Choose and lay out the filter sheet for a pool robot, one each, 50,000 a year. It must stop grit of 0.4 mm and pass 73 litres of water a minute.

A plastic frame is moulded over its edges and then shrinks by 1.6 %, while the sheet does not. Sizes in mm from the pump's axis, y aft:
- The frame's deck is an oval of 190 × 254 about y -5, flat from 5.3 inside that edge. Its windows begin 8.8 inside.
- A well of 78 × 165 about y -35.5 must stay free. Windows begin 5.5 outside it, and there are none ahead of it.
- Four hollows of radius 7 at (±43, -80) and (±43, 15) must stay free. Windows keep 13.6 from their centres, except for two small ones beside the well's front end, which come within 12.2 of the front pair's.
- A notch 20 wide cuts the deck aft of y 115. Windows keep clear of x ±15 aft of y 109.

It is rinsed after every run.

Woven polyester with 300 micron openings stops 0.4 mm grit with some margin. It doesn't rot or stretch in chlorinated water, and it rinses clean. At 0.3 mm thick it lies flat in a mould.

The sheet is flat, so a steel-rule die cuts it from the roll in one stroke, cutouts included.

The outline is set by how far the frame must grip it. The sheet ends 5.6 mm inside the deck's edge, which laps the frame by 3.2 mm. Shrinkage moves the frame's far ends by about 1.6 % of 127 mm, or 2 mm, so some lap remains there.

Round the well it stops 3.4 mm clear, and it keeps the same distance from the four hollows. Ahead of the well a narrow strip would filter nothing and could fold in the mould, so it is cut away. At the tail a rounded notch, 25 mm wide, keeps it clear of the frame's own.

CAD program (build123d, mm):

```python
"""Filter mesh."""

import math
from build123d import *

DECK = (95, 127, 326, 76, 300)
DECK_Y = -5
SUMP = (78, 165, 16)
SUMP_Y = -35.5
SCALLOP_X = 43
SCALLOP_R = 7
MESH_T = 0.3
MESH_INSET = 5.6
MESH_CLEAR = 3.4
MOUNTS = [(s * 42, y) for s in (-1, 1) for y in (-80, 15)]


def oval(sizes, y, inset=0):
    """Eight tangent arcs about (0, y)."""
    half_x, half_y, side, corner, end = sizes
    s, e = Vector(half_x - side, 0), Vector(0, half_y - end)
    span, way = (e - s).length, (e - s).normalized()
    along = ((side - corner) ** 2 - (end - corner) ** 2 + span**2) / (2 * span)
    c = s + way * along + Vector(-way.Y, way.X) * math.sqrt((side - corner) ** 2 - along**2)
    a, b = (c - s).normalized(), (c - e).normalized()
    quarter = [c + v * (corner - inset) for v in (a, (a + b).normalized(), b)]
    half = [Vector(half_x - inset, 0), *quarter, Vector(0, half_y - inset), *(Vector(-p.X, p.Y) for p in quarter[::-1])]
    points = [p + Vector(0, y) for p in (*half, *(-p for p in half))]
    return Face(Wire([Edge.make_three_point_arc(*(points[(k + i) % 16] for i in range(3))) for k in range(1, 16, 2)]))


def oblong(sizes, y, inset=0):
    width, length, radius = sizes
    with BuildSketch() as outline, Locations((0, y)):
        RectangleRounded(width - 2 * inset, length - 2 * inset, radius - inset)
    return outline.face()


def deck(inset=0):
    return oval(DECK, DECK_Y, inset)


def scallops():
    return [(math.copysign(SCALLOP_X, x), y) for x, y in MOUNTS]


with BuildPart() as mesh:
    with BuildSketch():
        add(deck(MESH_INSET))
        add(oblong(SUMP, SUMP_Y, -MESH_CLEAR), mode=Mode.SUBTRACT)
        with Locations(*scallops()):
            Circle(SCALLOP_R + MESH_CLEAR, mode=Mode.SUBTRACT)
        with Locations((0, DECK_Y - DECK[1])):
            Rectangle(SUMP[0] + 2 * MESH_CLEAR, 80, mode=Mode.SUBTRACT)
        with Locations((0, DECK_Y + DECK[1])):
            RectangleRounded(25, 19, 5, mode=Mode.SUBTRACT)
    extrude(amount=MESH_T)

result = mesh.part
```
